At the front of a drone's hub, a flat tongue carries a radio and the engine's coolant bottle. This part holds both upright.

Positions are forward of the hub's axis, to the right of the centreline as seen from the front, and above the tongue:

- The tongue is 68 mm wide and ends 250 mm forward. It has M4 holes 24 mm to the right, at 207 and 240 mm forward.
- The hub's cover comes to 189 mm forward.
- Radio and bottle both have their mounting faces in an upright plane, 6 mm to the right. The radio and the bottle's lug lie to the left of it.
- Radio: M4 threads 224 mm forward, 20 and 64 mm up.
- Bottle: M4 threads 257 mm forward, 57 and 72 mm up. Its axis is 283 mm forward, on the centreline. Its round neck, 38 mm in diameter, crosses the upright plane and reaches back there to 265 mm forward.
- Radio 95 g, filled bottle about 0.3 kg, at 3 g and with engine vibration.
- 100 a year.

Both units share one upright plane, and the tongue is level, so an angle with a single bend does the job. It is cut by laser and folded on the brake. The inside radius is 4 mm, one thickness. Handbooks advise about one and a half for 5052-H32 this thick, so a trial bend must show that it doesn't crack.

The load is small. At 3 g the bottle pulls with about 9 N, so the 4 mm sheet is there for stiffness against vibration.

The foot reaches from 6 to 33 mm right of the centreline, which keeps it on the tongue, and is 52 mm long for its two screws. The web starts 198 mm forward, 9 mm clear of the cover, and rises to 80 mm. Only above 49 mm does it reach its full 264 mm forward, where the bottle's threads are. Below that it slopes back to the end of the tongue. All holes are 4.5 mm, for M4.

The model, in CadQuery:

```python
"""Bottle bracket. An angle on the hub's tongue. It carries the radio and the coolant bottle.

From the hub's axis, x points right as seen from the front, and y points rearward, so forward is negative. The tongue's top is at z = 584.
"""

import math

import cadquery as cq

CLEAR = {3: 3.4, 4: 4.5, 5: 5.5, 6: 6.6}
ARM_Z = 560
HUB_GAP, PLATE_T = 44, 2
ROOF_Z = ARM_Z + HUB_GAP / 2
TOP_Z = ROOF_Z + PLATE_T
TONGUE_UPPER = 250
STANDOFFS = [(-24, -207), (24, -207)]
WEB_X, WEB_IN, WEB_OUT, WEB_TOP, FOOT_OUT, WEB_T, WEB_BEND = 6, -198, -264, 664, 33, 4, 4
FOOT_SCREWS = [STANDOFFS[1], (24, -240)]
RADIO_SCREWS = [(-224, 604), (-224, 648)]
BOTTLE_SCREWS = [(-257, 641), (-257, 656)]
NECK_Z = 633

WEB_FOOT_Y = -TONGUE_UPPER
WEB_OUTLINE = [(WEB_FOOT_Y, TOP_Z + WEB_T + WEB_BEND), (WEB_IN, TOP_Z + WEB_T + WEB_BEND), (WEB_IN, WEB_TOP - 3), (WEB_IN - 3, WEB_TOP), (WEB_OUT + 3, WEB_TOP),
               (WEB_OUT, WEB_TOP - 3), (WEB_OUT, NECK_Z), (WEB_FOOT_Y, NECK_Z - 20)]  # as (y, z)

outer = WEB_T + WEB_BEND
bend_x, bend_z = WEB_X + outer, TOP_Z + outer  # the bend's axis
diag = math.sqrt(0.5)

foot = (
    cq.Workplane("XZ")
    .workplane(offset=-WEB_IN)
    .moveTo(FOOT_OUT, TOP_Z)
    .lineTo(bend_x, TOP_Z)
    .threePointArc((bend_x - outer * diag, bend_z - outer * diag), (WEB_X, bend_z))
    .lineTo(WEB_X + WEB_T, bend_z)
    .threePointArc((bend_x - WEB_BEND * diag, bend_z - WEB_BEND * diag), (bend_x, TOP_Z + WEB_T))
    .lineTo(FOOT_OUT, TOP_Z + WEB_T)
    .close()
    .extrude(WEB_IN - WEB_FOOT_Y)
)

web = (
    cq.Workplane("YZ")
    .workplane(offset=WEB_X)
    .polyline(WEB_OUTLINE)
    .close()
    .pushPoints(RADIO_SCREWS + BOTTLE_SCREWS)
    .circle(CLEAR[4] / 2)
    .extrude(WEB_T)
)

foot_holes = (
    cq.Workplane("XY")
    .workplane(offset=TOP_Z)
    .pushPoints(FOOT_SCREWS)
    .circle(CLEAR[4] / 2)
    .extrude(WEB_T)
)

result = foot.union(web).cut(foot_holes)
```
